The mower's deck is raised by an electric actuator on each side, and each actuator needs something solid to push against. That is this part.

Take the rear end and the underside of the frame's side rail as datum. The rail is 30 mm high, and the part fixes to its inner face. A cross tube, 40 wide and 30 high, meets it from the other side at the same height, its rear side flush with the rail's end, and can be cut to length.

The actuator's rear pin lies 64 mm ahead of the rail's end and 158 mm above its underside. Its eye is 21 mm wide, centred 15 mm inboard of the rail's face, and is held between two 4 mm lugs, 28 mm tall, that stand on the front of this part. The actuator pushes level, fore and aft, with 1,500 N rated and 2,000 N at most. It works outdoors. 600 a year.

The pin stands 128 mm above the rail's top, so the peak push bends the part there with 2,000 × 0.128 = 256 N m. A 40 × 30 × 2 tube in S235, with its 40 mm side along the push, has a section modulus of about 2,800 mm³ and sees 91 MPa. A 25 × 25 × 1.5 tube would reach about 264 MPa, past yield.

The 30 mm width also suits the actuator: two 4 mm lugs set flush with the tube's sides leave 22 mm for the 21 mm eye. The 40 mm depth matches the cross tube that butts against it.

I cut it square to 187 mm. It starts at the rail's underside, so the full 30 mm of rail height can be welded, and ends 29 mm above the pin, clear of the lugs. It has no holes, so sawing is the only operation before welding. With open ends it would rust from inside outdoors, where paint doesn't reach, so two separate S235 plates close it, which I ask of the frame's designer. A 4 mm cap, 40 × 30, is welded over the top and brings the height to 191 mm. A 4 mm bulkhead, 35.6 × 25.6, goes into the 36 × 26 bore with 0.2 mm to spare all round and is welded flush with the foot. Its 5 mm vent lets hot air out during welding, and water afterwards.

The model, in build123d:

```python
"""Post, modelled lying down: x runs up it from the rail's underside, y toward the rear.

Its axis stands 20 mm ahead of the rail's rear end and 15 mm inboard of the rail's inner face."""

import math
from build123d import *

SKIN = 1.5
PLATE = 4
THICK = 8
TUBE_W, TUBE_H, TUBE_WALL, TUBE_R = 40, 30, 2, 3
HOOP, HOOP_WALL = 25, 1.5
CLEAR = {3: 3.4, 4: 4.5, 5: 5.5, 6: 6.6, 8: 9, 10: 11, 12: 13}
SIDE_OUT = 455
SIDE_IN = SIDE_OUT - PLATE
RAIL_IN = SIDE_IN - TUBE_W
NOSE_X, TAIL_X, END_X = -522, 475, 556
RAIL_TOP = 360
NOSE_Z = 300
RAIL_BOTTOM, RAIL_Z = RAIL_TOP - TUBE_H, RAIL_TOP - TUBE_H / 2
RAIL_FRONT, RAIL_END, REAR_RAIL_X = NOSE_X + TUBE_H, 224, 375
POST_TOP = 517
POST_IN = RAIL_IN - TUBE_H
STUB_Y = 445
PIVOT_SLEEVE_D, FOOT_SLEEVE_D, SLEEVE_PLAY, ACCESS_D = 20, 14, 0.1, 14  # welded in the tubes where bolts pass
PIVOT_X, PIVOT_PITCH, PIVOT_Z = -396, 420, RAIL_Z
PIVOTS = [(PIVOT_X + k * PIVOT_PITCH, PIVOT_Z) for k in (0, 1)]
DECK_T = 2.5
DECK_HALF = 434
DECK_INSIDE = DECK_HALF - DECK_T
DECK_RIB_BEVEL = 5
DECK_RIB_HALF = DECK_INSIDE - TUBE_H / 2 * math.tan(math.radians(DECK_RIB_BEVEL))
HOOP_IN = 440
REAR_FOOT_BOLT = (500, 451)
TANK_SEAM = 543
BOX_X, BOX_HALF, BOX_TOP = 400, 435, 602
BOX_IN = BOX_HALF - SKIN
BOX_INSIDE_H = BOX_TOP - RAIL_TOP - 2 * SKIN
BOX_BOLT_Y = (-370, -130, 130, 370)
OPENING_H = BOX_INSIDE_H - 2 * HOOP
DOWN = (Align.CENTER, Align.CENTER, Align.MAX)


def tube_section(w, h, wall):
    with BuildSketch(mode=Mode.PRIVATE) as sketch:
        RectangleRounded(w, h, TUBE_R)
        RectangleRounded(w - 2 * wall, h - 2 * wall, TUBE_R - wall, mode=Mode.SUBTRACT)
    return sketch.sketch.face()


def tube(length, w=TUBE_W, h=TUBE_H, wall=TUBE_WALL, across=(), down=(), under=(), bevel=0):
    """Rectangular tube along x from 0. across: holes (x, d) along y; down: holes (x, y, d) along z; under: in the lower wall only.

    bevel: both ends lean in at the top by this angle."""
    lean = h / 2 * math.tan(math.radians(bevel))
    with BuildPart() as part:
        extrude(Plane.YZ.offset(-lean) * tube_section(w, h, wall), amount=length + 2 * lean, dir=(1, 0, 0))
        if bevel:
            with BuildSketch(Plane.XZ), Locations((length / 2, 0)):
                Trapezoid(length + 2 * lean, h, 90 - bevel)
            extrude(amount=w, both=True, mode=Mode.INTERSECT)
        for x, d in across:
            with Locations((x, 0, 0)):
                Cylinder(d / 2, w, rotation=(90, 0, 0), mode=Mode.SUBTRACT)
        for x, y, d in down:
            with Locations((x, y, 0)):
                Cylinder(d / 2, h, mode=Mode.SUBTRACT)
        for x, y, d in under:
            with Locations((x, y, 0)):
                Cylinder(d / 2, h, align=DOWN, mode=Mode.SUBTRACT)
    return part.part


TUBES = {
    "rail": dict(length=RAIL_END - RAIL_FRONT, across=[(x - RAIL_FRONT, PIVOT_SLEEVE_D + SLEEVE_PLAY) for x, z in PIVOTS]),
    "rear_rail": dict(length=TAIL_X - REAR_RAIL_X),
    "stub": dict(length=END_X - PLATE - TAIL_X, down=[(REAR_FOOT_BOLT[0] - TAIL_X, STUB_Y - REAR_FOOT_BOLT[1], FOOT_SLEEVE_D + SLEEVE_PLAY)]),
    "front_tube": dict(length=2 * SIDE_IN, w=TUBE_H, h=RAIL_TOP - NOSE_Z),
    "mid_tube": dict(length=2 * POST_IN),
    "box_tube": dict(length=2 * RAIL_IN, down=[(RAIL_IN + y, 0, CLEAR[6]) for y in BOX_BOLT_Y], under=[(RAIL_IN + y, 0, ACCESS_D) for y in BOX_BOLT_Y]),
    "post": dict(length=POST_TOP - RAIL_BOTTOM),
    "battery_arm": dict(length=BOX_X - 2 - RAIL_END + TUBE_W),
    "tank_post": dict(length=TANK_SEAM - THICK - RAIL_TOP, w=HOOP, h=HOOP, wall=HOOP_WALL),
    "deck_rib": dict(length=2 * DECK_RIB_HALF, bevel=DECK_RIB_BEVEL),
    "toe_bar": dict(length=2 * DECK_INSIDE, w=HOOP, h=HOOP, wall=HOOP_WALL),
    "hood_tube": dict(length=2 * HOOP_IN, w=HOOP, h=HOOP, wall=HOOP_WALL),
    "frame_bar": dict(length=2 * BOX_IN, w=HOOP, h=HOOP, wall=HOOP_WALL),
    "frame_upright": dict(length=OPENING_H, w=HOOP, h=HOOP, wall=HOOP_WALL),
}

result = tube(**TUBES['post'])  # its cap and its vented bulkhead are pieces of their own, welded on
```
